As a bottle-top pump draws liquid out, air must get in. Design the fitting at the air inlet, which also pins a moulded sleeve to the valve block inside it.

Distances are from the block's axis, outward. The block is tapped M6 x 0.75 from its surface at 16 mm in to 10.8 mm, and the air passage goes on from there. The sleeve has a 6.4 mm clearance hole, in a round boss 9.3 mm across whose face is at 19 mm. The fitting must bear on that face.

Air flows at about 1 mL/s. Something flat lying against the outside should not shut it off. Users remove it for cleaning with a coin, so torque is light. It meets reagent vapour and the odd splash. Yearly need: 1,500.

A headed hollow screw does both jobs. The head, 9 mm across and 2.2 mm high, bears on the boss. The M6 x 0.75 stem is 7 mm long, so it crosses the 3 mm to the block and engages 4 mm of thread, ending short of where the thread stops.

It is injection moulded in PP, which takes vapour and splashes, with the thread formed in the mould. The stem is cored 2.4 mm, which leaves an even wall of about 1.3 mm under the thread and forms most of the air passage.

A 1.4 mm hole goes on through the head. At 1 mL/s the air moves through it at 1,000 / 1.54 = 650 mm/s, with next to no pressure loss. The hole opens into the floor of the coin slot, which is 2 mm wide and 1.1 mm deep and runs out at both sides. A flat thing against the head therefore leaves the slot's ends open to the air. The outer edge is rounded 1 mm.

The coins set the slot's width: the thinnest euro coins, of 1, 2 and 5 cents, are 1.67 mm thick, and a slot of 1.6 mm would keep even these out by 0.07 mm. At 2 mm, narrowing to 1.92 mm at the floor, it lets them in to its full depth.

The part in CadQuery (millimetres):

```python
"""Vent cap.

z = 0 is the head's underside, on the boss's face 19 mm from the block's axis; z points outward.
"""

from math import radians, tan
import cadquery as cq

VENT_M = (6, 0.75)
COIN_SLOT = (2, 1.1)  # width, depth; takes a coin 1.67 thick

cap = (
    cq.Workplane("XY")
    .circle(9 / 2)
    .extrude(2.2, taper=3)
    .faces(">Z")
    .edges()
    .fillet(1)
)
cap = cap.union(cq.Workplane("XY").circle(VENT_M[0] / 2).extrude(-7))

bore = cq.Workplane("XY", origin=(0, 0, -7)).circle(2.4 / 2).extrude(6.7, taper=1)
vent = cq.Workplane("XY", origin=(0, 0, -1)).circle(1.4 / 2).extrude(4)

# the coin slot runs right across the cap and narrows toward its floor
top = COIN_SLOT[0] / 2
floor = top - COIN_SLOT[1] * tan(radians(2))
slot = (
    cq.Workplane("XZ")
    .polyline([(-top, 2.2), (-floor, 2.2 - COIN_SLOT[1]), (floor, 2.2 - COIN_SLOT[1]), (top, 2.2)])
    .close()
    .extrude(12 / 2, both=True)
)

result = cap.cut(bore).cut(vent).cut(slot)
```
